Needed: a housing for the bearings of an actuator's drive screw, held between the body and the motor block. Distances are in mm from the body's rear face.

- Body: 37 bore, 7.5 deep, then a shoulder and a 30 bore ahead of it. O-ring 34.5 × 1.5.
- Motor block: 32 bore; its face must stop on metal at 1.15 behind, to set a gasket's gap.
- Bearings: two, 22 × 7, outer rings from 12 ahead to 2 behind; the pair may be 0.5 narrower. Inner rings are 12.5 across.
- A ring with an M26 × 1 thread, 6.5 long, clamps the outer rings from behind.
- End-stop ring: bore 23.4, 3 thick, rear face at 18 ahead; up to 0.9 kN.
- The 22 mm ball nut comes to 14.4 ahead in an overrun.
- Thrust on the bearings: 290 N both ways, and up to 0.9 kN in an overrun.

Bearing seat, pilot, thread and stop faces must agree with each other, so I turn them in one chucking from 6061-T6 bar.

The flange, 36.96 across, fills the 7.5 mm seat and carries the O-ring. Behind it a 35 mm collar stands 1.15 proud of the body; the block lands on that, so the gasket's squeeze doesn't depend on the screws. A 31.96 pilot centres the block.

The bearing seat is 22 by 13 deep. That is less than the narrowest pair, 13.5, so the ring always clamps bearings and not the holder. A 2 mm lip of 18.5 bore backs the outer ring and stays clear of the inner one. Round the M26 thread 3 mm of wall remains.

At the front a 29 mm nose enters the bore. Its 24 mm spigot, 1.5 long, holds the end-stop ring. A recess, 22.4 by 5.5 deep, lets the ball nut in, and its floor at 14 leaves 0.4 in an overrun.

The part in build123d (millimetres):

```python
"""Bearing holder. Its front end lies on z = 0, 19.5 ahead of the body's rear face; z runs rearward, towards the motor block."""

from build123d import *

STROKE = 100
OVERTRAVEL = 2  # from each end of the stroke to its bumper
EXTENSION = 82.5  # how far the rod stands out from its origin
RELIEF_W = 2
EDGE = 0.3
LEAD_IN = 0.5
PILOT_PLAY = 0.04
O_GROOVE_DEPTH = 1.2
O_GROOVE_W = 2
GASKET_GAP = 1.15  # held within 0.04 by metal stops, so that the thinnest sheet is still squeezed
BODY_L = 189.5
BORE_D = 30
SEAT_D = 37
REAR_SEAT_L = 7.5
ROD_COVER_X = 4
ROD_COVER_L = 21.5
FRONT_SEAT_L = ROD_COVER_X + ROD_COVER_L
BUSH_D = 24
BUMPER_T = 3
BUMPER_SPIGOT_L = 1.5  # of the bush's end and of the bearing holder, over which the bumpers are stretched
PISTON_L = 36
NUT_D = 22
NUT_L = 25
NUT_AT = 16.5  # its shoulder, from the piston's face; the H7 seat behind it centres the nut
BEARING_D = 22
BEARING_W = 7
HOLDER_L = 28.5
HOLDER_NOSE_D = BORE_D - 1
HOLDER_RECESS_D = NUT_D + 0.4  # the nut's end runs into it, and stays clear while the bumper gives
HOLDER_RECESS_L = NUT_AT + NUT_L - PISTON_L
HOLDER_LIP_D, HOLDER_LIP_L = 18.5, 2
HOLDER_BEARING_AT = HOLDER_RECESS_L + HOLDER_LIP_L
HOLDER_COLLAR_D = 35  # meets the motor block, and so limits the gasket's squeeze
HOLDER_O_AT = 14.8
PILOT_D = 32  # the motor block's bore
CLAMP_M = 26
CLAMP_PROUD = 1  # of the outer rings over their seat; 0.5 with the narrowest pair
PISTON_X = FRONT_SEAT_L + BUMPER_T + OVERTRAVEL + STROKE - EXTENSION
REAR_BUMPER_X = PISTON_X + PISTON_L + EXTENSION + OVERTRAVEL
HOLDER_X = REAR_BUMPER_X + BUMPER_T - BUMPER_SPIGOT_L
HOLDER_SEAT_AT = BODY_L - REAR_SEAT_L - HOLDER_X
HOLDER_COLLAR_AT = BODY_L - HOLDER_X
HOLDER_THREAD_AT = HOLDER_BEARING_AT + 2 * BEARING_W - CLAMP_PROUD


def ring(bore, outside, start, length):
    """A plain ring about z."""
    with BuildPart() as part:
        with BuildSketch(Plane.XY.offset(start)):
            Circle(outside / 2)
            Circle(bore / 2, mode=Mode.SUBTRACT)
        extrude(amount=length)
    return part.part


def turned(outline):
    """A solid of revolution about z from (diameter, z) corners."""
    with BuildPart() as part:
        with BuildSketch(Plane.XZ):
            with BuildLine():
                Polyline(*[(d / 2, z) for d, z in outline], close=True)
            make_face()
        revolve(axis=Axis.Z)
    return part.part


def rim(part, d, z):
    """The round edges of diameter d at height z."""
    return [e for e in part.edges().filter_by(GeomType.CIRCLE) if abs(e.radius - d / 2) < 1e-4 and abs(e.arc_center.Z - z) < 1e-4]


seat, pilot, shoulder = SEAT_D - PILOT_PLAY, PILOT_D - PILOT_PLAY, HOLDER_COLLAR_AT + GASKET_GAP
with BuildPart() as holder:
    add(turned([(HOLDER_RECESS_D, 0), (BUSH_D, 0), (BUSH_D, BUMPER_SPIGOT_L), (HOLDER_NOSE_D, BUMPER_SPIGOT_L), (HOLDER_NOSE_D, HOLDER_SEAT_AT), (seat, HOLDER_SEAT_AT), (seat, HOLDER_COLLAR_AT),
                (HOLDER_COLLAR_D, HOLDER_COLLAR_AT), (HOLDER_COLLAR_D, shoulder), (pilot, shoulder), (pilot, HOLDER_L),
                (CLAMP_M, HOLDER_L), (CLAMP_M, HOLDER_THREAD_AT), (BEARING_D, HOLDER_THREAD_AT), (BEARING_D, HOLDER_BEARING_AT),
                (HOLDER_LIP_D, HOLDER_BEARING_AT), (HOLDER_LIP_D, HOLDER_RECESS_L), (HOLDER_RECESS_D, HOLDER_RECESS_L)]))
    chamfer(rim(holder, HOLDER_NOSE_D, BUMPER_SPIGOT_L) + rim(holder, seat, HOLDER_SEAT_AT) + rim(holder, pilot, HOLDER_L), LEAD_IN)
    chamfer(rim(holder, BEARING_D, HOLDER_THREAD_AT) + rim(holder, BUSH_D, 0), EDGE)
    add(ring(BEARING_D, CLAMP_M + 2 * EDGE, HOLDER_THREAD_AT, RELIEF_W), mode=Mode.SUBTRACT)
    add(ring(SEAT_D - 2 * O_GROOVE_DEPTH, SEAT_D, HOLDER_O_AT, O_GROOVE_W), mode=Mode.SUBTRACT)

result = holder.part
```
